We need the cross member that joins the two beams of a sheet loader's floor track; 300 a year. The beams are steel tubes with their facing sides 343.8 mm apart. Their corners are rounded to 12 mm, and their undersides lie 10.5 mm above the floor. Measure y from the middle between them, with x along the track.

The member's top lies 35.9 mm above the floor. It carries a rack's seat along the beam at +y and a cable trough. M6 screws come from above at (±12, -117), (±12, -63), (0, -18) and (0, 6), and reach up to 11 mm in.

The track's feet stand outside the beams, 140 mm from each beam's middle. When the loaded column passes, it presses one beam down and lifts the other. The foot of the pressed beam answers with up to 7.4 kN. This tries to roll the beam inward and bends the cross member with up to 1.04 kN m. Indoors, dusty.

The moment decides the section. A solid flat bar, 76.2 x 25.4 mm, has a section modulus of 76.2 x 25.4² / 6 = 8,190 mm³, so 1.04 kN m gives 127 MPa, and about 140 MPa where two screw holes lie side by side. Mild steel S235 of this thickness yields at 225 MPa. A 19 mm bar of the same width would see about 227 MPa and yield. The tubes also pass some of the twist on to the neighbouring members, which I don't count.

The bar is sawn to 343.8 mm and needs no other shaping. Its square ends meet the beams' flat sides only over their upper 13.4 mm; below that the beams' corners curve away, by 12 mm at the lower face. Welded on the flat part alone, the joint would see 1.04 kN m / (76.2 x 13.4² / 6 mm³), or about 456 MPa, and fail. So the groove under each end must be filled with weld, in several runs, until it is flush with the lower face. With a throat of 7 mm and a lever of about 20 mm to the upper edge, this weld sees 1,040,000 / 20 / (76.2 x 7), or about 98 MPa. At 25.4 mm thick it stays 10.5 mm clear of the floor.

The six M6 holes are blind, with 13 mm of full thread for screws that reach 11 mm. The tap drill goes 3 mm deeper, which leaves the lower face, where the load pulls, unbroken.

CAD program (FreeCAD, mm):

```python
"""Tie. A solid bar between the beams, which keeps them from twisting under the loaded column. z counts from its lower face, 10.5 mm above the floor."""

from math import radians, tan
import FreeCAD as App
import Part
from FreeCAD import Vector

PITCH = {3: 0.5, 4: 0.7, 5: 0.8, 6: 1, 8: 1.25, 10: 1.5, 12: 1.75, 16: 2}


def row(count, pitch, middle=0):
    return [middle + (i - (count - 1) / 2) * pitch for i in range(count)]


GAUGE = 420
BEAM_W = 76.2
BEAM_IN = (GAUGE - BEAM_W) / 2
TIE_W, TIE_H, TIE_THREAD = 76.2, 25.4, 13
CHAIN_Y = -90
TRAY_SCREW_X, TRAY_LANES = 12, row(2, 54)  # from the tie's middle, and about the cable trough's middle line
FLAG_Y = -6
FLAG_SCREWS = row(2, 24)
TIE_TAPS = [*[(x, CHAIN_Y + y) for x in row(2, 2 * TRAY_SCREW_X) for y in TRAY_LANES], *[(0, FLAG_Y + y) for y in FLAG_SCREWS]]


def blind_taps(points, d, depth, top):
    """Tapped holes that go down from the height top, with the tap drill three pitches deeper."""
    core, drilled = (d - PITCH[d]) / 2, depth + 3 * PITCH[d]
    down = Vector(0, 0, -1)
    holes = []
    for x, y in points:
        thread = Part.makeCylinder(d / 2, depth, Vector(x, y, top), down)
        drill = Part.makeCylinder(core, drilled - depth, Vector(x, y, top - depth), down)
        tip = Part.makeCone(core, 0, core * tan(radians(31)), Vector(x, y, top - drilled), down)
        holes += [thread, drill, tip]
    return holes


tie = Part.makeBox(TIE_W, 2 * BEAM_IN, TIE_H, Vector(-TIE_W / 2, -BEAM_IN, 0))
tie = tie.cut(blind_taps(TIE_TAPS, 6, TIE_THREAD, TIE_H)).removeSplitter()

result = tie
Part.show(result)
```
